This plate closes a welded robot stand and carries the arm's cast base; 300 are needed a year. Measured from the plate's centre, four 50 mm square legs are welded below at ±235 and ±215 mm, and the base is held by four M16 x 35 screws of class 12.9 at ±130 and ±130 mm, which first pass through 19 mm of its foot. Two locating pins with 8 mm m6 shanks, 15 mm long, are pressed in at x = -100 mm, y = ±140 mm, and the joint sees peaks of 1,500 N m in tilting and 800 N m in twisting.

The screws leave 35 − 19 = 16 mm for thread, so I make the plate 16 mm thick and tap it right through. That gives one diameter of engagement and needs no nuts between the legs. It doesn't bear the full tightening of a class 12.9 screw, though: with about 35 mm² of shear area per mm of depth, the plate's thread strips at 35 x 16 x 0.6 x 360 = 121 kN, and full torque draws the screw to about 135 kN. The screws are therefore tightened only as class 8.8, to 200 N m, which clamps with about 75 kN each. Tilting adds about 1,500 / 0.26 / 2 = 2.9 kN to each screw on one side, which is little for an M16.

The outline is 520 by 480 mm, flush with the outer faces of the legs, with 6 mm corners. S235 welds well to the tubes.

A laser cuts the outline. The threads are tapped and the pin holes reamed in a jig, since the pins decide where the arm stands. The holes are reamed 0.02 mm under the 8 mm shanks, to hold them by press fit. The edges are broken, and the plate is painted with the stand.

The model, in CadQuery:

```python
"""Stand top."""

import cadquery as cq

P7 = 0.02  # comes off the hole that holds a dowel

LARGE_PIN_SHANK = 8
FOOT_BOLTS = [(-130, -130), (130, -130), (130, 130), (-130, 130)]
FOOT_DOWELS = [(-100, -140), (-100, 140)]

STAND_T = 16
STAND_TOP = (520, 480)

# Threads are plain, at the major diameter.
result = (
    cq.Workplane("XY")
    .box(*STAND_TOP, STAND_T, centered=(True, True, False))
    .edges("|Z")
    .fillet(6)
    .faces(">Z")
    .workplane(origin=(0, 0, STAND_T))
    .pushPoints(FOOT_BOLTS)
    .hole(16)
    .faces(">Z")
    .workplane(origin=(0, 0, STAND_T))
    .pushPoints(FOOT_DOWELS)
    .hole(LARGE_PIN_SHANK - P7)
)
```
